- Holds the end buffer of a robot's vertical axis in front of a slotted column; one at each end of the travel. Datum: middle of the slot, on the wall's outer face.
- The slot is 120 mm wide, in a 10 mm steel wall.
- Buffer: 50 across, 45 high, with an M10 x 20 stud, pointing along the column. At the upper end a 40 mm round post with the same thread stands between.
- At the upper end a 30 mm tube passes the buffer; its centre is 40 to one side of the slot's middle. Leave it 5 mm.
- Sideways, weld seams begin 88 from the middle, and the carriage's guide blocks pass 85 from it, from 22.5 off the wall outward. In front, the carriage passes 70 from the wall.
- Load: about 30 kN along the column, at the buffer.
- 240 a year, both ends together.

A bar across the slot is the shortest way to carry 30 kN into both edges of the wall. It is sawn from S235 flat bar, 166 x 60 x 45 mm, and drilled in a jig.

Its four 11 mm holes for M10 screws lie at ±73, 13 mm outside the slot's edges, and the bar ends 5 mm before the welds and 2 mm before the passing guide blocks. The screws' play in their holes can take 0.5 of those 2 mm, so the bar must not be sawn over length. Bending is 30 kN x 146 / 4 = 1.1 kN·m. On 60 mm of depth, less the buffer's thread, that is 52 MPa.

The thread sits 26 mm from the wall, so the 50 mm buffer clears it by 1 mm. It is 5 mm off the bar's middle, away from the tube, which gives the 5 mm asked for. Turned half round, the same bar serves the lower end, where the offset does no harm. Screw heads end 55 mm out, 15 short of the carriage.

CAD program (build123d, mm):

```python
"""Buffer bridge. Spans the slot, and carries a buffer on its +y face."""

from build123d import *

PITCH = {4: 0.7, 5: 0.8, 6: 1, 8: 1.25, 10: 1.5, 12: 1.75, 16: 2, 20: 2.5}
CLEAR = {4: 4.5, 5: 5.5, 6: 6.6, 8: 9, 10: 11, 12: 13.5, 16: 17.5, 20: 22}
THREAD = {4: 9, 5: 12, 6: 15, 8: 18, 10: 24, 12: 24}  # how deep a blind hole is tapped


def grid(xs, ys):
    return [(x, y) for x in xs for y in ys]


def both(size, middle=0):
    return (middle - size, middle + size)


BRIDGE, BRIDGE_SCREWS, BUFFER_OUT, BUFFER = (166, 60, 45), grid(both(73), both(17)), 26, (50, 45, 10, 20)
BUFFER_X = -5  # off the bridge's middle, so that the lead tube passes the upper buffer
STAND = (Align.CENTER, Align.CENTER, Align.MIN)
HANG = (Align.CENTER, Align.CENTER, Align.MAX)


def on_top(z, points):
    return Locations(*[(x, y, z) for x, y in points])


def blind(d, depth):
    Cylinder(d / 2, depth, align=HANG, mode=Mode.SUBTRACT)


def tapped(m, depth=None):
    """A blind thread, drilled three pitches deeper."""
    blind(m, depth or THREAD[m])
    blind(core(m), (depth or THREAD[m]) + 3 * PITCH[m])


def core(m):
    """The tap drill."""
    return {8: 6.8, 12: 10.2}.get(m, m - PITCH[m])


with BuildPart() as bridge:
    Box(*BRIDGE, align=STAND)
    with on_top(BRIDGE[2], BRIDGE_SCREWS):
        Hole(CLEAR[10] / 2)
    with Locations(Pos(BUFFER_X, BRIDGE[1] / 2, BUFFER_OUT) * Rot(-90, 0, 0)):
        tapped(BUFFER[2])

result = bridge.part
```
